- Front skin of the upright sandwich that carries a lander's electronics. 1 a year.
- Datum: y from the centre plane, z from the ground, in mm.
- Bay inside: y ±585, z 1560 to 2570. Mounting blocks fill its outer 24; keep 15 clear of them against heat loss.
- Core: 50 mm honeycomb with M5 inserts.
- Mounts: two inserts 90 apart, 68 in from each edge of the bay, centred on y −250, 0, 250 and z 1780, 2015, 2250.
- Units, four inserts each, centre (pitch): −234,1755 (216×126); −234,1955 (166×126); −234,2190 (186×196); −234,2410 (206×96); 28,1795 and 28,2075 (166×206); 28,2295 (216×86); 28,2420 (126×86); 238,1810 and 410,1810 (106×236); 324,2090 (276×176); 256,2305 (146×106); 392,2430 (126×66).
- Harness: 46 mm hole at −415,1640.
- Load: 180 kg in all at 60 m/s², in its plane. Heat flows sideways to bonded heat pipes.

A skin has two jobs here: to carry shear in its plane and to lead heat sideways to the pipes. Aluminium does both, where an ordinary carbon skin would conduct far less. I use 6061-T6 sheet, cut by laser with all its holes in one go, so the patterns agree with each other.

Touchdown puts 180 × 60 = 10.8 kN on two skins. Over a height of 922 mm and 1.5 mm of thickness that is 4 MPa, so strength isn't the limit. The thickness serves heat flow and stiffness.

The outline is 1,082 × 922 mm. It stays 44 mm inside the bay, which leaves 20 mm of empty space to the mounting blocks and still puts 24 mm of skin outside the mounts' screws. The corners are rounded to 30 mm. There are 76 clearance holes of 5.5 mm for M5, 24 for the mounts and 52 for the thirteen units, besides the harness hole.

CAD program (FreeCAD, mm):

```python
"""Equipment panel, front skin. It is drawn flat: x here is the brief's y, and y here is the brief's z."""

import FreeCAD as App
import Part
from FreeCAD import Vector

CLEAR = {2: 2.4, 2.5: 2.9, 3: 3.4, 4: 4.5, 5: 5.5, 6: 6.6, 8: 9, 10: 11, 12: 13.5, 16: 17.5}
BAY_Y = 590
DECK_Z = 1560
TOP_DECK_Z = 2575
BAY_T = 5
PANEL_SKIN = 1.5
PANEL_GAP = 44
PANEL_CORNER = 30
PANEL_CLEAT_PITCH = 90
PANEL_CLEAT_ROWS = (15, 68)
WALL_H = TOP_DECK_Z - BAY_T - DECK_Z
CLEAT_Y = (-250, 0, 250)
CLEAT_Z = (1780, 2015, 2250)
TRUNK_Y = -415
LANE_Z = 1640
HARNESS_D = 46
HEAT_PIPE_Y = (-361, -107, 163, 485)
COLUMN = [(a + b) / 2 for a, b in zip(HEAT_PIPE_Y, HEAT_PIPE_Y[1:])]
UNITS = [
    ("Laser mass spectrometer", "LAZMA-LR laser mass spectrometer with soil inlet, 27 V 8 W", 200, 150, 220, 2.8, "front", (COLUMN[0], 1755)),
    ("Neutron detector", "ADRON-LR neutron and gamma detector, 27 V 7 W", 260, 200, 190, 6.7, "front", (COLUMN[2], 2090)),
    ("Ion analyser", "ARIES-L ion and neutral particle analyser, 27 V 9 W", 170, 220, 170, 4.6, "front", (COLUMN[0], 2190)),
    ("Dust monitor", "PmL dust monitor, 27 V 4 W", 130, 130, 110, 2.8, "front", (COLUMN[2] - 68, 2305)),
    ("Camera electronics", "STS-L service camera system, 27 V 12 W", 200, 110, 130, 4.6, "front", (COLUMN[1], 2295)),
    ("Science controller", "BUNI science control and data unit, 27 V 5 W", 190, 120, 130, 2.3, "front", (COLUMN[0], 2410)),
    ("Laser reflector", "corner cube laser reflector", 110, 110, 50, 1.0, "front", (COLUMN[1], 2420)),
    ("Computer", "flight computer, 27 V 25 W", 150, 230, 200, 9, "front", (COLUMN[1], 1795)),
    ("Computer", "flight computer, 27 V 25 W", 150, 230, 200, 9, "front", (COLUMN[1], 2075)),
    ("Radio", "X-band transponder, 27 V 40 W", 90, 260, 160, 6, "front", (COLUMN[2] + 86, 1810)),
    ("Radio", "X-band transponder, 27 V 40 W", 90, 260, 160, 6, "front", (COLUMN[2] - 86, 1810)),
    ("Radar electronics", "Doppler radar processor, 27 V 30 W", 150, 150, 150, 7, "front", (COLUMN[0], 1955)),
    ("Night timer", "night timer, 3 V 0.2 W", 110, 90, 70, 1.5, "front", (COLUMN[2] + 68, 2430)),
    ("Battery", "lithium-ion battery 27 V 100 Ah with protection and thermistors", 260, 380, 200, 32, "back", (COLUMN[2], 1870)),
    ("Power regulator", "solar power regulator and distribution unit, 27 V 40 A", 220, 260, 170, 16, "back", (COLUMN[1], 2100)),
    ("Valve driver", "two-channel driver unit for engines, valves, pyros and antenna drives, 27 V 15 A", 220, 240, 170, 14, "back", (COLUMN[1], 1800)),
    ("Isotope generator", "radioisotope generator, 125 W heat, 6.5 W at 3 V", 170, 250, 160, 7, "back", (COLUMN[0], 1805)),
    ("Isotope heater", "radioisotope heater unit, 8 W", 80, 80, 60, 0.6, "back", (-476, 2130)),
    ("Isotope heater", "radioisotope heater unit, 8 W", 80, 80, 60, 0.6, "back", (COLUMN[1], 2440)),
    ("Inertial unit", "inertial measuring unit, 27 V 20 W", 170, 170, 140, 8, "back", (COLUMN[0], 2065)),
    ("Inertial unit", "inertial measuring unit, 27 V 20 W", 170, 170, 140, 8, "back", (COLUMN[2], 2195)),
    ("Amplifier", "X-band power amplifier, 27 V 35 W", 200, 120, 110, 5, "back", (COLUMN[1], 2335)),
    ("Amplifier", "X-band power amplifier, 27 V 35 W", 200, 120, 110, 5, "back", (COLUMN[2], 2390)),
]
UNIT_EAR = 16
CASE_AT = (COLUMN[0], 2300)
CASE_EARS = (166, 80)


def corners(x, y):
    return [(x, y), (-x, y), (-x, -y), (x, -y)]


def bore(piece, d, places):
    """Cuts holes right through the piece."""
    return piece.cut([Part.makeCylinder(d / 2, PANEL_SKIN + 2, Vector(x, y, -1)) for x, y in places])


WALL_Y = BAY_Y - BAY_T
PANEL_Y, PANEL_Z = WALL_Y - PANEL_GAP, (DECK_Z + PANEL_GAP, DECK_Z + WALL_H - PANEL_GAP)
CLEAT_HOLES = [side * PANEL_CLEAT_PITCH / 2 for side in (-1, 1)]


def unit_holes(w, h, at):
    return [(at[0] + x, at[1] + y) for x, y in corners(w / 2 + UNIT_EAR / 2, h / 2 - 12)]


def panel_cleats(inset, along):
    """(y, z) of the twelve mounts, so far in from the bay's edges, and so far along them."""
    return [(y + along, z) for z in (DECK_Z + inset, DECK_Z + WALL_H - inset) for y in CLEAT_Y] + [(side * (WALL_Y - inset), z + along) for side in (-1, 1) for z in CLEAT_Z]


def panel_screws(face):
    units = [p for _, _, w, h, _, _, on, at in UNITS if on == face for p in unit_holes(w, h, at)]
    case = [(CASE_AT[0] + x, CASE_AT[1] + y) for x, y in corners(CASE_EARS[0] / 2, CASE_EARS[1] / 2)]
    return [p for along in CLEAT_HOLES for p in panel_cleats(PANEL_CLEAT_ROWS[1], along)] + units + case * (face == "back")


face = "front"

panel = Part.makeBox(2 * PANEL_Y, PANEL_Z[1] - PANEL_Z[0], PANEL_SKIN, Vector(-PANEL_Y, PANEL_Z[0], 0))
panel = panel.makeFillet(PANEL_CORNER, [e for e in panel.Edges if e.BoundBox.ZLength > PANEL_SKIN / 2])
panel = bore(panel, CLEAR[5], panel_screws(face))
result = bore(panel, HARNESS_D, [(TRUNK_Y, LANE_Z)])
Part.show(result)
```
